This part carries 2 kg of tooling along an air cylinder's barrel. Heights are from the barrel's shoulders, other positions from the middle; 3,000 a year.

- Barrel: shoulders 21 to 26 mm out, then a roof rising inwards at 15° to 4.2 mm.
- Driver: two arms, 41 mm across, tops at 7.8 mm, outer faces 18 mm fore and aft. M3 threads at ±16 across, ±14 along. It pushes with 252 N.
- A 9 mm wide steel band arches through lengthwise, its top at 8.3 mm in the middle and 4.1 mm by ±40 mm.
- Two plastic runners, 68.4 x 3 x 2 mm, on the shoulders at ±23.
- Two scrapers, 11.4 x 3 mm, across the band at ±37.4, tops at 7.2 mm.
- Steel studs with 5 mm heads and 3 mm shanks at both ends, ±20.5 across, 7 mm up. One takes 310 N.
- Tooling: four M4 on 54 x 30 mm.
- Brackets: one M4 in the middle of each long side, 7 mm up, in an 8 mm seat 2 mm deep.
- Highest point: 12 mm.

Barrel roof, shoulders and top are the same along the whole length, so the table starts as an aluminium 6063-T6 profile. It is cut to 80 mm, milled from below and nickel plated. The underside follows the barrel 0.4 mm clear, and only the runners touch.

The top is 12 mm above the shoulders. An 11 mm wide channel passes the band with 0.5 mm over its crest, which leaves a 3.2 mm roof, thinned to 2.7 mm near its edges by two shallow grooves along the top.

The arms sit in pockets whose outer walls stand 0.05 mm off their faces. Those walls take the 252 N thrust, and the four M3 screws hold the table down and sideways. Their heads are sunk 3.2 mm, with 1 mm of metal beneath.

Each stud's head sits in a 1.5 mm deep counterbore, so a 310 N blow lands on a ring of 12.6 mm² at 25 MPa and not on the press fit. Runner and scraper pockets have 1.5 mm corners for a 3 mm cutter.

CAD program (build123d, mm):

```python
"""Slide table. Z counts from the barrel's underside, 20 mm below its shoulders."""

from collections import namedtuple
from math import radians, tan
from build123d import *

SIDES = (-1, 1)
EDGE_R = 0.4  # corners of the extrusions
SHOULDER_X, SHOULDER_Z, CREST_X, ROOF_ANGLE = 21, 20, 5.3, 15
DUST_T = 0.1
DUST_Z = 24
TABLE_L, TABLE_W, TABLE_H, TABLE_GAP, TABLE_CORNER = 80, 51, 32, 0.4, 1
TABLE_GROOVE_X, GROOVE_W, GROOVE_DEPTH = 7.5, 6.2, 0.5
LOAD_X, LOAD_Y, YOKE_X, YOKE_Y, TABLE_SEAT = 15, 27, 16, 14, 3.2
STOP_X, STOP_Z, STUD_D, STUD_PROUD = 20.5, 27, 5, 0.5
STUD_HEAD = 2
STUD_SHANK_D = 3
CHANNEL_W, CHANNEL_L, CHANNEL_Z, POCKET_R, POCKET_PLAY, YOKE_PLAY, LEAD_L, LEAD_Z = 11, 69, 28.8, 3.5, 0.5, 0.05, 5, 25.8
INLAY_W, INLAY_R, BEARING_X, BEARING_L, BEARING_T = 3.2, 1.5, 23, 70, 2
SCRAPER_Y, SCRAPER_L, SCRAPER_H, SCRAPER_LIP, SCRAPER_RIDE = 37.4, 13, 2.5, 0.5, 0.1
SCRAPER_Z = DUST_Z + SCRAPER_RIDE + DUST_T + SCRAPER_LIP  # the lip rides on the wave's foot, which springs up against it
YOKE_TOP = 27.8
ARM_W = 12
NECK_Y = 18
Holes = namedtuple("Holes", "at along d depth tap thread sink point", defaults=(0, 0, 0, 118))
DOWN = (0, 0, -1)
TABLE_HOLES = {
    "load holes": Holes([(s * LOAD_X, t * LOAD_Y, TABLE_H) for s in SIDES for t in SIDES], DOWN, 3.3, 7.5, 4, 6, 4.8),  # M4 to ISO 261
    "screw holes": Holes([(s * YOKE_X, t * YOKE_Y, TABLE_H) for s in SIDES for t in SIDES], DOWN, 3.4, 5),
    "screw seats": Holes([(s * YOKE_X, t * YOKE_Y, TABLE_H) for s in SIDES for t in SIDES], DOWN, 6.5, TABLE_SEAT, point=180),
}
for s, side, end in ((-1, "left", "front"), (1, "right", "rear")):
    TABLE_HOLES[f"{side} bracket seat"] = Holes([(s * TABLE_W / 2, 0, STOP_Z)], (-s, 0, 0), 8, 2, point=180)
    TABLE_HOLES[f"{side} bracket thread"] = Holes([(s * (TABLE_W / 2 - 2), 0, STOP_Z)], (-s, 0, 0), 3.3, 8.5, 4, 6.5)
    studs = [(t * STOP_X, s * TABLE_L / 2, STOP_Z) for t in SIDES]
    TABLE_HOLES[f"{end} stud seats"] = Holes(studs, (0, -s, 0), STUD_D + 0.3, STUD_HEAD - STUD_PROUD, point=180)
    TABLE_HOLES[f"{end} stud holes"] = Holes(studs, (0, -s, 0), STUD_SHANK_D, 6, point=180)
    TABLE_HOLES[f"{end} stud pilots"] = Holes(studs, (0, -s, 0), STUD_SHANK_D - 0.2, 6.7)


def drilled(table):
    """What the drills, taps and countersinks of a hole table take away."""
    solids = []
    for h in table.values():
        r, major = h.d / 2, (h.tap or h.d) / 2
        wall = [(h.sink / 2, 0), (major, h.sink / 2 - major)] if h.sink else [(major, 0)]
        depth = max(h.depth, h.thread + 0.1)
        wall += [(major, h.thread), (r, h.thread)] if h.tap else []
        with BuildPart() as hole:
            with BuildSketch(Plane.XZ):
                Polygon((0, 0), *wall, (r, depth), (0, depth + r / tan(radians(h.point / 2))), align=None)
            revolve(axis=Axis.Z)
        solids += [Plane(at, z_dir=h.along) * hole.part for at in h.at]
    return solids


def across(y):
    """The plane of a cross-section; it faces the front."""
    return Plane.XZ.offset(-y)


def roof(x, shoulder=SHOULDER_Z):
    """The point of the sloping roof at x."""
    return x, shoulder + (SHOULDER_X - x) * tan(radians(ROOF_ANGLE))


def both_sides(half):
    return half + [(-x, z) for x, z in reversed(half)]


def top_groove(x, top):
    a, b = GROOVE_W / 2, GROOVE_W / 2 - GROOVE_DEPTH
    return [(x + a, top), (x + b, top - GROOVE_DEPTH), (x - b, top - GROOVE_DEPTH), (x - a, top)]


def table_section():
    shoulder = SHOULDER_Z + TABLE_GAP
    with BuildSketch() as section:
        half = [roof(CREST_X, shoulder), roof(SHOULDER_X, shoulder), (TABLE_W / 2, shoulder), (TABLE_W / 2, TABLE_H)]
        Polygon(*both_sides(half + top_groove(TABLE_GROOVE_X, TABLE_H)), align=None)
        fillet([v for v in section.vertices() if abs(v.X) > SHOULDER_X + 1], EDGE_R)
    return section.face()


TABLE_POCKETS = {
    "band channel": ([(0, 0)], CHANNEL_W, CHANNEL_L, POCKET_R, CHANNEL_Z),
    "yoke seats": ([(0, s * (NECK_Y + YOKE_PLAY - (ARM_W + POCKET_PLAY) / 2)) for s in SIDES],
                   2 * (YOKE_X + POCKET_PLAY) + ARM_W, ARM_W + POCKET_PLAY, POCKET_R, YOKE_TOP),  # their outer walls take the thrust
    "band leads": ([(0, s * (SCRAPER_Y - LEAD_L / 2)) for s in SIDES], CHANNEL_W, LEAD_L, INLAY_R, LEAD_Z),
    "bearing pockets": ([(s * BEARING_X, 0) for s in SIDES], INLAY_W, BEARING_L, INLAY_R, SHOULDER_Z + BEARING_T),
    "scraper pockets": ([(0, s * SCRAPER_Y) for s in SIDES], SCRAPER_L, INLAY_W, INLAY_R, SCRAPER_Z + SCRAPER_H),
}

with BuildPart() as table:
    extrude(across(0) * table_section(), TABLE_L / 2, both=True)
    with BuildSketch():
        RectangleRounded(TABLE_W, TABLE_L, TABLE_CORNER)
    extrude(amount=TABLE_H, mode=Mode.INTERSECT)
    for places, width, length, radius, ceiling in TABLE_POCKETS.values():
        with BuildSketch(), Locations(places):
            RectangleRounded(width, length, radius)
        extrude(amount=ceiling, mode=Mode.SUBTRACT)
    add(drilled(TABLE_HOLES), mode=Mode.SUBTRACT)

result = table.part
```
